At the top of a robot's waist, a bundle of eight cables leaves a fixed steel tube and fans out inside the turret. The turret turns 170° each way and takes the cables with it. Give the bundle a smooth exit that turns with the turret, so that it never rubs on the tube's rim.

Datum is the top face of a shaft seal in the turret, upward positive. From 0 to 2 the turret has a 63 mm recess, open downward; from 2 to 7 a 56 mm H7 bore. Above 7 is open cable room. The fixed tube, 46 mm inside, ends at −1. The seal, 72 mm outside, goes in after your piece and closes the recess from below.

Keep 42 mm clear. There is grease below the seal and none above. We need 400 a year.

The piece goes in from below and the seal follows it, so a flange in the recess is enough to trap it. I make the flange 62 × 2 mm, and above it a 56.1 mm body that presses into the 56 mm bore. It is turned from acetal tube, which slides on cable sheaths without grease.

The bore is 43 mm, 1.5 mm a side inside the tube's 46, so the bundle is held off the steel rim. Its lower edge opens to 45 mm and guides cables that are threaded from below.

At the top the bore rounds outward on a 5.5 mm radius, nearly all that the wall allows, since the cables leave sideways there. The piece is 9 mm high and stands 2 mm above the turret's bore, which keeps the cast edge out of reach.

The model, in FreeCAD:

```python
"""Upper bell mouth. Z points up from the underside of the robot's base; the datum, the seal's top face, is at Z = 211."""

import math
import FreeCAD as App
import Part
from FreeCAD import Vector

SEAL_J1_WIDTH = 8  # of the lip seal
BELL_BORE = 43
BELL_D = 56
BELL_FLANGE = (62, 2)
BELL_RADII = (4, 5.5)
BELL_PRESS = 0.1
HUB_TOP = 218
J1_SEAL_Z = 203
BELL_Z, UPPER_BELL_Z = J1_SEAL_Z + SEAL_J1_WIDTH, HUB_TOP + 2


def point(d, h):
    """The point of the half profile at diameter d and height h."""
    return Vector(d / 2, 0, h)


edge = 0.3
flange_d, flange_top = BELL_FLANGE[0], BELL_Z + BELL_FLANGE[1]
press_d = BELL_D + BELL_PRESS
radius = BELL_RADII[1]

outside = Part.makePolygon([
    point(flange_d - 2 * edge, BELL_Z),
    point(flange_d, BELL_Z + edge),
    point(flange_d, flange_top),
    point(press_d, flange_top),
    point(press_d, UPPER_BELL_Z - edge),
    point(press_d - 2 * edge, UPPER_BELL_Z),
    point(BELL_BORE + 2 * radius, UPPER_BELL_Z),
])

# the rounded mouth, from the top face down to the bore
centre = point(BELL_BORE + 2 * radius, UPPER_BELL_Z - radius)
r45 = radius * math.sqrt(0.5)
mouth = Part.Arc(
    centre + Vector(0, 0, radius),
    centre + Vector(-r45, 0, r45),
    centre + Vector(-radius, 0, 0),
).toShape()

bore = Part.makePolygon([
    point(BELL_BORE, UPPER_BELL_Z - radius),
    point(BELL_BORE, BELL_Z + 2),
    point(BELL_BORE + 2, BELL_Z),
    point(flange_d - 2 * edge, BELL_Z),
])

half = Part.Face(Part.Wire(outside.Edges + [mouth] + bore.Edges))
bell = half.revolve(Vector(0, 0, 0), Vector(0, 0, 1), 360)

result = bell
Part.show(result)
```
